This link joins shoulder and elbow of a ceiling-hung handling arm; 300 a year, oil mist. Datum: shoulder axis at its reducer's output face; x forward, y outward, z toward the elbow.

Shoulder output: 270 mm head, 30 M12 threads on 220 mm, 18 kN m peak. Elbow output: parallel, at z 1075, y 120; 250 mm head, 30 M12 on 176 to 216 mm, 9.8 kN m. Both reducers stand inboard and need grease ports. The shoulder reducer's 356 mm flange lies at y −79, and its screw heads, within 171 mm of the axis, reach y −67; the elbow's, within 155 mm, reach y 50. Within 260 mm of its axis the elbow needs everything inboard of y 40, except at your stop for its lug (x 38, z 872), which reaches out to y 25.

Turret stops wait 214 mm from the shoulder axis at y −135, 119° forward and 52° back of plumb; travel is 57.5° and 78.5°.

A 48 mm harness runs outboard. Its clamps (six M6, 80 × 50 mm) centre on x 60, z 228 and x 113, z 846, at y 197, with the 50 mm side turned 20° forward and 4° back of z. A later balancer pin sits at x −213, z −10. Stiffness and cost matter most.

Stiffness sets the section. I make the arm a hollow box in ductile iron, sand-cast round a core, with 12 mm walls. Halfway along it measures about 195 × 209 mm, and 18 kN m gives roughly 35 MPa. Aluminium of the same stiffness would need walls of about 50 mm, and be heavier and cost more.

The arm is cranked: its inner face moves 119 mm outward on the way to the elbow, so the elbow can turn past it. Both output seats are milled in one set-up, which keeps the two axes parallel. The screws sit in deep recesses open to the outside, through webs of 35 mm at the shoulder and 25 mm at the elbow.

An 84 mm wide channel in the outer face takes the harness, with rails for a cover plate. Milled pads carry the clamps. One cast lug meets the turret's stops, another the elbow's lug, and a third has a cast 50 mm hole for the balancer pin.

The first lug has a flat flank for each stop. A plain 60 × 62 mm block there would meet the forward stop only at 69°, 11.5° past the travel, and with a corner: the flank 57° forward of the arm's z axis, flat from 198 to 219 mm off the shoulder axis, stops the arm at 61°. The block would meet the back stop at 82°, but 30° askew and only on the stop's outer edge: the second flank, 31° forward of the z axis and flat from 198 to 234 mm off the shoulder axis, keeps the 82°.

Behind this lug the wall is 40 mm thick, from the shoulder's ring to the front wall. At the middle of the forward flank, 209 mm off the axis, 18 kN m is 86 kN. That is 64 mm off the middle of a 12 mm wall, and those 5.5 kN m would put over 900 MPa into a 120 mm strip of wall on each side, far past the iron's yield. The middle of the 40 mm wall lies 78 mm off, which makes 6.7 kN m but only about 105 MPa.

CAD program (build123d, mm):

```python
"""Upper arm.

The origin lies on the shoulder axis, 165 mm inboard of the reducer's output face: y here is the brief's y + 165.
"""

import math
from collections import namedtuple
from functools import cache
from build123d import *

ARM_LENGTH = 1075
X, Y, Z = Vector(1, 0, 0), Vector(0, 1, 0), Vector(0, 0, 1)
FLIP = Rot(180, 0, 0)
STOCK = 3  # on cast faces that are machined
PITCH = {4: 0.7, 5: 0.8, 6: 1, 8: 1.25, 10: 1.5, 12: 1.75, 16: 2}
CLEARANCE = {4: 4.5, 5: 5.5, 6: 6.6, 8: 9, 10: 11, 12: 13.5, 16: 17.5, 20: 24}
SUBTRACT = Mode.SUBTRACT


def register(d):
    """The milled seat of a bought unit's spigot; its play grows with the size."""
    return d + round(0.05 + d / 3500, 2)


def at(point, out=Z, along=None):
    """A place on a face: its z points out of the face."""
    return Location(Plane(point, x_dir=along or (X if abs(Vector(out).Z) > 0.99 else Z), z_dir=out))


def polar(r, angle):
    return r * math.cos(math.radians(angle)), r * math.sin(math.radians(angle))


def ring(r, angles, z=0):
    return [Pos(*polar(r, a), z) for a in angles]


def evenly(count, start=0):
    return [start + 360 * k / count for k in range(count)]


def arcs(middles, count, step):
    return [m + step * (k - (count - 1) / 2) for m in middles for k in range(count)]


def within(frame, places, z=0):
    return [frame * Pos(0, 0, z) * p for p in places]


def outline(points, r=0):
    """A polygon with its corners rounded to r, or to a corner's own third figure."""
    face = Face(Wire.make_polygon([p[:2] for p in points]))
    for p in points:
        if radius := p[2] if len(p) > 2 else r:
            face = face.fillet_2d(radius, [face.vertices().sort_by_distance(p[:2])[0]])
    return face if face.normal_at().Z > 0 else -face


def oblong(x0, x1, y0, y1, r=0):
    return outline([(x0, y0), (x1, y0), (x1, y1), (x0, y1)], r)


def disc(d, x=0, y=0):
    return Face(Wire.make_circle(d / 2, Plane((x, y, 0))))


def side(y):
    """The plane at y on which (x, z) outlines are drawn; its normal points to -y."""
    return Location(Plane((0, y, 0), x_dir=X, z_dir=-Y))


def front(x, z=0):
    """The plane at x on which (y, z) outlines are drawn; its normal points to +x."""
    return Location(Plane((x, 0, z), x_dir=Y, z_dir=X))


def slab(face, z0, z1, places=(Pos(),), edge=0, draft=0, mode=Mode.ADD):
    """Extrudes an outline from z0 to z1 at each place, with its two rims rounded to edge."""
    with BuildPart(mode=Mode.PRIVATE) as piece:
        extrude(Pos(0, 0, z0) * face, z1 - z0, dir=Z, taper=draft)
        if edge:
            ends = piece.faces().filter_by(Plane.XY)
            fillet(ends.edges(), edge)
    add([p * piece.part for p in places], mode=mode)


def rod(d, z0, z1, places=(Pos(),), mode=Mode.ADD):
    add([p * Solid.make_cylinder(d / 2, z1 - z0, Plane.XY.offset(z0)) for p in places], mode=mode)


def turned(profile, places=(Pos(),), mode=Mode.ADD):
    """Revolves (radius, z) corners about z at each place."""
    solid = Solid.revolve(Plane.XZ * outline(profile), 360, Axis.Z)
    add([p * solid for p in places], mode=mode)


Flat = namedtuple("Flat", "name place w h high")  # a face milled down to the place
Round = namedtuple("Round", "name place d high")  # a round face milled down to the place
Pocket = namedtuple("Pocket", "name place face high")  # an outline milled down to the place
Bore = namedtuple("Bore", "name places d depth fit", defaults=[False])  # from the place down; a fit has a lead-in
Holes = namedtuple("Holes", "name places d depth kind", defaults=["drill"])  # drill, ream, or tap (depth of full thread)
LEAD_IN = 0.8


def drilled(holes):
    """Drill size and depth of full diameter."""
    if holes.kind == "tap":
        return round((holes.d - PITCH[holes.d]) * 10 + 0.01) / 10, holes.depth + 3 * PITCH[holes.d]
    return (holes.d - 0.3, holes.depth + 2) if holes.kind == "ream" else (holes.d, holes.depth)


def cutters(cut):
    """What a feature takes away, as solids."""
    if isinstance(cut, Flat):
        return [cut.place * Pos(-cut.w / 2, -cut.h / 2) * Solid.make_box(cut.w, cut.h, cut.high)]
    if isinstance(cut, Round):
        return [cut.place * Solid.make_cylinder(cut.d / 2, cut.high)]
    if isinstance(cut, Pocket):
        return [cut.place * Solid.extrude(cut.face, cut.high * Z)]
    r = cut.d / 2
    if isinstance(cut, Bore):
        mouth = [(r, -LEAD_IN), (r + LEAD_IN, 0)] if cut.fit else [(r, 0)]
        profile = [(0, -cut.depth), (r, -cut.depth), *mouth, (0, 0)]
    else:
        d, depth = drilled(cut)
        step = [(d / 2, -cut.depth), (r, -cut.depth)] if d < cut.d else []
        profile = [(0, -depth - d / 2 * math.tan(math.radians(20))), (d / 2, -depth), *step, (r, 1), (0, 1)]
    solid = Solid.revolve(Plane.XZ * outline(profile), 360, Axis.Z)
    return [p * solid for p in cut.places]


def machine(cuts):
    add([solid for cut in cuts for solid in cutters(cut)], mode=SUBTRACT)


def grease_ways(name, places, d, length):
    """A plug's thread, and its drilled way on into the grease room."""
    plug = Holes(f"{name} grease port", places, d, 1.6 * d, "tap")
    return [Holes(f"{name} grease way", places, drilled(plug)[0], length), plug]


Reducer = namedtuple("Reducer", "flange thick body back nose nose_z head out centre race case_screw case_bolts out_screw out_bolts ratio out_seal")
J2_REDUCER = Reducer(356, 16, 290, 85, 280, 60, 270, 95, 60, 28, 12, ring(162, evenly(24, 7.5)), 12, ring(110, arcs((60, 180, 300), 10, 11)), 280, 184)
J3_REDUCER = Reducer(330, 20, 260, 55, 260, 70, 250, 100, 60, 24, 10, ring(147, evenly(24, 7.5)), 12,
                     ring(108, arcs((45, 165, 285), 4, 13)) + ring(88, arcs((45, 165, 285), 3, 15)) + ring(100, arcs((105, 225, 345), 3, 18)), 205, 146)
SADDLE_SCREWS = [Pos(x, y) for x in (-22, -47, -72) for y in (-40, 40)]
BARREL_Y = (-55, 70)
SHOULDER_R, ELBOW_R, ARM_WALL = 186, 168, 12
ARM_IN, ARM_OUT, ELBOW_IN = 88, 356, 207
J3_SEAT_Y = 185
J2_OUT_Y, J3_OUT_Y = BARREL_Y[1] + J2_REDUCER.out, J3_SEAT_Y + J3_REDUCER.out
J2_WEB, J3_WEB = 35, 25
ARM_J2, ARM_J3 = at((0, 0, 0), Y), at((0, 0, ARM_LENGTH), Y)
ARM_PAD_Y = ARM_OUT + 6
CHANNEL_X, CHANNEL_HALF = 100, 42
CABLE_PLATE_AT = at((CHANNEL_X, ARM_PAD_Y - 2, 555), Y)
PLATE_SCREWS = [Pos(x, y) for x in (-100, 100) for y in (-60, 60)]
SADDLES = [at((44, ARM_PAD_Y, 184), Y) * Rot(0, 0, 200), at((110, ARM_PAD_Y, 893), Y) * Rot(0, 0, -4)]
ARM_BOSSES = [at((x, ARM_OUT + 5, z), Y) for x, z in ((170, 204), (172, 316), (172, 760), (166, 872), (14, 752), (-10, 860))]
PIN_LUG = at((-213, 250, -10), Y)
PIN_SCREWS = ring(37, evenly(4, 45))
CORE_PRINT = at((86, 0, 756), Y)
ARM_STOP_X = 38  # face of the lug that stops the elbow; a 4 mm rubber pad is glued on it, and is squeezed flat before the elbow's harness clamp meets the arm
ARM_PLUGS = [ARM_J2 * Pos(70, 0, J2_OUT_Y + J2_WEB), ARM_J3 * Pos(58, 0, J3_OUT_Y + J3_WEB)]
ARM_ENDS = [(ARM_J2, J2_REDUCER, J2_OUT_Y, J2_WEB, "J2"), (ARM_J3, J3_REDUCER, J3_OUT_Y, J3_WEB, "J3")]
ARM_CUTS = [cut for end, r, y, web, name in ARM_ENDS for cut in (
    Bore(f"{name} output seat", [end * Pos(0, 0, y - 8) * FLIP], register(r.head), 8, True),
    Round(f"{name} screw face", end * Pos(0, 0, y + web), 252, STOCK + 1),
    Holes(f"{name} output screws", [end * Pos(0, 0, y) * p * FLIP for p in r.out_bolts], CLEARANCE[r.out_screw], web + STOCK + 1))] + [
    *[Flat("clamp pad", s * Pos(-45, 0), 92, 116, STOCK + 1) for s in SADDLES],
    Holes("clamp screws", [s * p for s in SADDLES for p in SADDLE_SCREWS], 6, 15, "tap"),
    Flat("cable plate rails", CABLE_PLATE_AT, 260, 160, STOCK + 1),
    Holes("cable plate screws", within(CABLE_PLATE_AT, PLATE_SCREWS), 8, 16, "tap"),
    Holes("accessory bosses", ARM_BOSSES, 10, 16, "tap"),
    *grease_ways("J2 and J3", ARM_PLUGS, 10, J2_WEB),
    Round("pin lug face", PIN_LUG, 108, 22),
    Holes("pin cover screws", within(PIN_LUG, PIN_SCREWS), 6, 14, "tap"),
]


def arm_body(wall):
    """The arm's skin, or the room that lies a wall inside it."""
    a, b, top = SHOULDER_R - wall, ELBOW_R - wall, ARM_LENGTH
    leave, meet = Vector(polar(a, 150)), Vector(0, top) + Vector(polar(b, 214))
    rear = [leave, *[(x + wall, z) for x, z in ((-84, 205), (-20, 370), (0, 560), (-16, 760), (-70, 895))], meet]
    fore = [(b, top), (190 - wall, 790), (196 - wall, 450), (a, 0)]
    plan = Face(Wire([Edge.make_three_point_arc((a, 0), (0, -a), leave),
                      Edge.make_spline([Vector(p) for p in rear], [Vector(polar(1, 60)), Vector(polar(1, 124))]),
                      Edge.make_three_point_arc(meet, (0, top + b), (b, top)),
                      Edge.make_spline([Vector(p) for p in fore], [Vector(0, -1), Vector(0, -1)])]))
    flank = outline([(ARM_IN + wall, -220), (218 - wall, -220), (234 - wall, -15, 300), (ARM_OUT - wall, 215, 200), (ARM_OUT - wall, 880, 500), (322 - wall, 1280),
                     (ELBOW_IN + wall, 1280), (ELBOW_IN + wall, 760, 600), (ARM_IN + wall, 320, 400)])
    with BuildPart(mode=Mode.PRIVATE) as body:
        slab(plan, 0, 400, [side(420)])
        slab(flank, 0, 600, [front(-300)], mode=Mode.INTERSECT)
        fillet([e for e in body.edges() if e.bounding_box().size.Y < 150 and not (e.geom_type == GeomType.LINE and abs(e.tangent_at().X) > 0.99) and not (e.geom_type == GeomType.LINE and abs(e.tangent_at().Y) > 0.99)], 6 if wall else 9)
    return body.part


@cache
def upper_arm_casting():
    channel = lambda grow: outline([(ARM_OUT + 20, 335 - grow), (302 - grow, 420 - grow, 60), (302 - grow, 690 + grow, 60), (ARM_OUT + 20, 790 + grow)])
    with BuildPart() as room:
        add(arm_body(ARM_WALL))
        web_top = J2_OUT_Y + J2_WEB  # beyond it the screw recess has an even wall of 16
        turned([(0, 0), (SHOULDER_R + 2, 0), (SHOULDER_R + 2, web_top), (177, web_top + 20), (SHOULDER_R + 2, 400), (0, 400)], [ARM_J2], SUBTRACT)
        rod(2 * ELBOW_R + 6, 0, 400, [ARM_J3], SUBTRACT)
        slab(channel(ARM_WALL), -CHANNEL_HALF - ARM_WALL, CHANNEL_HALF + ARM_WALL, [front(CHANNEL_X)], edge=18, mode=SUBTRACT)
        slab(oblong(10, 240, 0, 264, 30), 0, 60, [side(ARM_IN + 40)], edge=12, mode=SUBTRACT)  # the wall is 40 thick behind the lug that meets the turret's stops
        # elsewhere the walls are even, with bosses only under the threads
        rod(20, -24, 0, within(CABLE_PLATE_AT, PLATE_SCREWS), SUBTRACT)
        rod(16, -22, 0, [s * p for s in SADDLES for p in SADDLE_SCREWS], SUBTRACT)
        rod(24, -25, 0, ARM_BOSSES, SUBTRACT)
        rod(46, 300, 400, [CORE_PRINT], SUBTRACT)
    with BuildPart() as arm:
        add(arm_body(0))
        slab(outline([(-120, 135), (-276, 20, 55), (-268, -70, 55), (-110, -140)]), 0, 150, [side(246)], edge=9)
        rod(104, -20, STOCK, [PIN_LUG])
        # meets the turret's stops with flat flanks, 57 and 31 degrees forward of z; its hollow side clears the shoulder barrel
        slab(outline([(*polar(195, 33), 3), (*polar(221, 33), 3), (185, 202, 10), (*polar(236, 59), 3), (*polar(195, 59), 3), (*polar(203, 46), 60)]), 0, 112, [side(110)], edge=2)
        slab(outline([(ARM_STOP_X, 902), (ARM_STOP_X, 842, 5), (-30, 830, 14), (-66, 902)]), 0, 53, [side(222)], edge=4)
        turned([(0, -30), (21, -30), (21, -6), (16, 0, 3), (0, 0)], ARM_BOSSES)
        slab(disc(28), -30, 0, [at((180, 246, -18), Y)], edge=6)
        slab(oblong(-42, 42, -52, 52, 8), -45, STOCK, [s * Pos(-45, 0) for s in SADDLES])
        slab(oblong(-122, 122, -72, 72, 8), -10, STOCK, [CABLE_PLATE_AT])
        add(room.part, mode=SUBTRACT)
        slab(channel(0), -CHANNEL_HALF, CHANNEL_HALF, [front(CHANNEL_X)], edge=12, mode=SUBTRACT)
        for (end, r, y, web, _), bell, rim in zip(ARM_ENDS, (174, 158), (172, 152)):
            seat, recess = r.head / 2 - STOCK, r.out_seal / 2 - 9  # the recess leads the grease from the reducer's middle to its port
            turned([(0, 0), (bell, 0), (bell, y - 2, 8), (seat + 18, y - 2), (seat + 16, y - 8), (seat, y - 8), (seat, y - STOCK), (recess + 4, y - STOCK), (recess, y + 4), (0, y + 4)], [end], SUBTRACT)
            turned([(0, y + web + STOCK), (122, y + web + STOCK), (124, y + web - 3), (rim - 12, y + web - 3, 10), (rim, 400), (0, 400)], [end], SUBTRACT)
        rod(66, 300, 400, [at((122, 0, 284), Y)], SUBTRACT)
        rod(48, 60, 140, [at((86, 0, 300), Y)], SUBTRACT)
        rod(48, 150, 240, [CORE_PRINT], SUBTRACT)
        rod(30, 240, 400, [CORE_PRINT], SUBTRACT)  # under the harness
        slab(oblong(-26, 26, -34, 34, 10), 140, 215, [Rot(0, 32, 0) * Pos(0, 250, 0) * Rot(0, 0, 90)], mode=SUBTRACT)  # core window
        rod(50, -170, 10, [PIN_LUG], SUBTRACT)
    return arm.part


casting = upper_arm_casting()
cuts = ARM_CUTS

with BuildPart() as piece:
    add(casting)
    machine(cuts)

result = piece.part
```
